A thin shaft brings a robot joint's output angle back to a sensor on the drive board, and this part joins the sensor's magnet to its end.

- Magnet: disc 2.5 × 1, magnetised across its diameter. Its rear face must stay open to the sensor, 0.6 away, and nothing may stand behind it.
- Shaft: end turned to 1.97 for a length of 1.5, then a shoulder of 2.5. The magnet lies directly against the shaft's end.
- During assembly and service, shaft and magnet together pass through a bore of 3.8.
- The magnet must be centred on the shaft, and its field must not be weakened.
- It turns at up to 74 rpm and carries no load but its own.
- Greasy air, warm motor.
- 1,500 a year.

Everything has to pass a 3.8 bore, so the cup is 3.5 across, with 0.15 free all round. A steel cup would short the magnet's field across its diameter; 6061 leaves it alone and turns easily at this size.

It is a stepped sleeve 2.5 long. The rear 1 mm is bored to 2.6 for the disc, level with its face, so nothing comes nearer to the sensor than the magnet. That leaves a wall of 0.45. The front 1.5 is bored to 2.0 for the shaft's 1.97 end and stops on its shoulder, which sets the cup's position along the axis.

With hardly any load, glue in gaps of 0.1 and 0.03 on the diameter is enough, and the magnet can be turned to any angle before it sets. Both seats are cut in one chucking, so the disc's pocket is true to the shaft. The edges are broken by 0.15 to help the cup through the bore.

CAD program (CadQuery, mm):

```python
"""Magnet cup."""

import cadquery as cq

BREAK = 0.15
RETURN_END_D = 2
CUP_D = 3.5
CUP_SEAT = 1.5
DISC_D = 2.5
DISC_T = 1

CUP_L, CUP_BORE = DISC_T + CUP_SEAT, DISC_D + 0.1

cup = (
    cq.Workplane("XY")
    .circle(CUP_D / 2)
    .circle(RETURN_END_D / 2)
    .extrude(CUP_L)
    .cut(cq.Workplane("XY").circle(CUP_BORE / 2).extrude(DISC_T))
    .faces("<Z or >Z")
    .edges()
    .chamfer(BREAK)
)

result = cup
```
